A mini servo with a 25-tooth spline, 5.9 mm across and 4 mm long, has to press down a 6 mm vertical pin by 14.5 mm in a ball launcher, and this lever links the two. From the spline's axis and its inner end as datum, the pin's axis stands 15.5 mm to the side and 8 mm back toward the servo, whose body reaches 6.5 mm to that side; an M2.5 screw in the spline's end holds the lever. The pin pushes back with about 20 N on average while a ball strikes, thousands of times a session and without grease on its flat steel end; 3,000 are needed a year.

The lever's end slides on the pin at every stroke, so I mould it in acetal, which runs dry on steel. A radius of 16 mm turned 27° to each side of level gives 2 x 16 x sin 27° = 14.5 mm. Over that swing the contact lies between 14.3 and 16 mm from the axis, so it stays on the pin's end.

A round finger, 5.1 mm at its root and 11.5 mm long, reaches back beside the servo and across the whole pin. With 20 N acting 8 mm from the root it sees 160 / 13 = 12 MPa. A sharp corner at the root could double that, so it has a radius of 0.8 mm, which holds the peak to about 1.5 times, or 18 MPa. Being round, the finger meets the flat pin alike at every angle. Its draft of 0.55° makes it bear first on the pin's edge nearest the root, with 0.05 mm open at the far edge, so wear starts there.

The hub carries the spline's teeth with 0.05 mm of play over 3.5 of its 4 mm. The arm is 8 mm wide and 4 mm thick, for the pin's push also twists it. At 2.5 mm, 20 N x 13.25 mm = 265 N mm, over 0.27 x 8 x 2.5² = 13.5 mm³, would make 20 MPa of shear, as hard on it as 34 MPa of tension. Acetal stands only about 30 MPa over a million strikes, and each strike peaks above its average. The extra 1.5 mm lies toward the servo, whose face is still 2.5 mm away. That also shortens the push's lever to 12.5 mm, and 250 N mm over 0.246 x 8 x 4² = 31.5 mm³ makes 8 MPa of shear, or 14 MPa of tension. A blind hole above the finger cores out the thick joint, which would otherwise sink.

The part in OpenSCAD (millimetres):

```openscad
// Servo crank.

$fn = 96;

DRAFT = 1;
SCREW_CLEAR = 2.9;  // for a 2.5 screw
CRANK_R = 16;
FINGER_D = 5;
FINGER_L = 11.5;
FINGER_ROOT_R = 0.8;
FINGER_DRAFT = 0.55;
CRANK_T = 4;  // the push pin twists the arm
// the servos' standard 25T spline
SPLINE_TEETH = 25;
SPLINE_D = 5.9;
SPLINE_ROOT = 5.4;
SPLINE_L = 4;
SPLINE_PLAY = 0.05;

CRANK_TOP = SPLINE_L + 2.5;
eps = 0.01;

function polar(r, degrees) = [r * cos(degrees), r * sin(degrees)];

// A round boss that is d across at z0 and narrows down to z1.
module post(d, z0, z1, draft = DRAFT) {
    h = z0 - z1;
    translate([0, 0, z1])
        cylinder(h = h, r1 = d / 2 - h * tan(draft), r2 = d / 2);
}

module spline_section(play = 0) {
    polygon([for (k = [0 : 2 * SPLINE_TEETH - 1])
        polar(((k % 2 == 0 ? SPLINE_D : SPLINE_ROOT) + play) / 2, 180 * k / SPLINE_TEETH)]);
}

module arm() {
    translate([0, 0, CRANK_TOP - CRANK_T])
        linear_extrude(CRANK_T) {
            hull() {
                circle(d = 8);
                translate([CRANK_R, 0]) circle(d = 8);
            }
            circle(5.2);
        }
}

// The finger that presses on the push pin, with a fillet at its root.
module finger() {
    r = (FINGER_D + 0.14) / 2;
    f = FINGER_ROOT_R;
    fillet_x = r - f * tan(FINGER_DRAFT) + f / cos(FINGER_DRAFT);
    steps = 16;
    rotate_extrude()
        polygon(concat(
            [[0, eps], [fillet_x, eps]],
            [for (i = [0 : steps])
                [fillet_x, -f] + polar(f, 90 + (90 - FINGER_DRAFT) * i / steps)],
            [[r - FINGER_L * tan(FINGER_DRAFT), -FINGER_L], [0, -FINGER_L]]
        ));
}

difference() {
    union() {
        arm();
        post(10, SPLINE_L, 0.5);
        translate([CRANK_R, 0, 0]) {
            post(7.4, SPLINE_L, 0);
            finger();
        }
    }

    linear_extrude(SPLINE_L) spline_section(play = SPLINE_PLAY);
    translate([0, 0, SPLINE_L - eps])
        cylinder(h = CRANK_TOP - SPLINE_L + 2 * eps, d = SCREW_CLEAR);

    translate([CRANK_R, 0, 0]) {
        post(3.4, CRANK_TOP, 1.5);
        translate([0, 0, CRANK_TOP - eps]) cylinder(h = 2 * eps, d = 3.4);
    }
}
```
